A sealed electrics housing on a carrier's pod needs its front wall. The motor controller hangs on the outside of this wall and sheds heat into it. Positions are across from the pod's middle and up from the deck, in mm.

- Housing: inner faces at ±128.6 and 172.6 up, with inside bend radii of 2.3 at the top corners.
- Foam on the deck: 6 thick, to be squeezed by a third.
- Controller: 212 × 100 base, 1.6 kg, centred at 0 and 58.9. M5 screws at ±98, 20.9 and 96.9 up.
- Cables: five grommets for 20 mm holes, walls 2 to 3 mm, at −90, −64, −38, −12 and 90, all 150.9 up.
- M12 pressure vent at 40, 150.9 up.
- Rain and mud outside, no leaks inward.
- The same part serves both pods, turned round: 4,000 a year.

One flat sheet fills the housing's section, 257.2 mm wide, with its top corners rounded to follow the bends so that a closed seam weld can run round. The foot stops 4 mm above the deck, which squeezes the 6 mm foam by a third.

DC01 at 2.28 mm suits the grommets' 2 to 3 mm range and holds clinch nuts. Its flat face lets the controller's base touch all over, and heat spreads into the wall. Aluminium would conduct better but couldn't be welded into a steel housing. The controller's temperature is to be tested.

The controller's four holes are 6.35 mm, for closed M5 clinch nuts that let no water through. The nuts stand inside the housing, so half the sheets get them on one face and half on the other, as turning a sheet round swaps its faces. Five 20 mm holes take one grommet per cable, and a 12.4 mm hole takes the vent. All are laser-cut with the outline.

The part in build123d (millimetres):

```python
"""Bulkhead. Closes the housing at the front and cools the motor controller. z is up from the ground; the deck's top is at 411.08"""

from build123d import *

SKIN = 1.9
PANEL = 2.28
WIDE_TUBE = 50.8
CLINCH_HOLE = {3: 4.2, 4: 5.4, 5: 6.35}
LEFT, RIGHT = SIDES = (1, -1)
POD_HALF = 130.5
POD_TOP = 586
COVER_U = POD_HALF - SKIN
RAIL_Z = 358
RAIL_TOP = RAIL_Z + WIDE_TUBE
DECK_TOP = RAIL_TOP + PANEL
WALL_FOOT_Z = DECK_TOP + 4
CONTROLLER_Z = 470
CONTROLLER_SCREWS = (98, 38)
BULKHEAD_US, BULKHEAD_Z, GROMMET_HOLE = {"control": -90, "plus": -64, "brake loop": -38, "minus": -12, "release": 90}, 562, 20
BAY_VENT_U, VENT_HOLE = 40, 12.4  # a membrane vent lets each sealed housing breathe


def corners(a, b):
    return [(i * a, k * b) for i in SIDES for k in SIDES]


FRONT = Plane.XZ


def outline(plane, points):
    """A polygon; a third number rounds that corner."""
    with BuildSketch() as sketch:
        area = sum(a[0] * b[1] - a[1] * b[0] for a, b in zip(points, points[1:] + points[:1]))
        Polygon(*[point[:2] for point in (points if area > 0 else points[::-1])], align=None)
        for a, b, r in (point for point in points if len(point) == 3):
            fillet(sketch.vertices().sort_by_distance((a, b))[0], r)
    return plane * sketch.sketch


def circles(plane, d, centres):
    with BuildSketch() as sketch:
        with Locations(*centres):
            Circle(d / 2)
    return plane * sketch.sketch


def housing_end():
    top = POD_TOP - PANEL
    return outline(FRONT, [(-COVER_U, WALL_FOOT_Z), (COVER_U, WALL_FOOT_Z), (COVER_U, top, PANEL), (-COVER_U, top, PANEL)])


with BuildPart() as bulkhead:
    extrude(housing_end(), PANEL / 2, both=True)
    extrude(circles(FRONT, GROMMET_HOLE, [(u, BULKHEAD_Z) for u in BULKHEAD_US.values()]), PANEL, both=True, mode=Mode.SUBTRACT)
    extrude(circles(FRONT, VENT_HOLE, [(BAY_VENT_U, BULKHEAD_Z)]), PANEL, both=True, mode=Mode.SUBTRACT)
    extrude(circles(FRONT, CLINCH_HOLE[5], [(u, CONTROLLER_Z + z) for u, z in corners(*CONTROLLER_SCREWS)]), PANEL, both=True, mode=Mode.SUBTRACT)

result = bulkhead.part
```
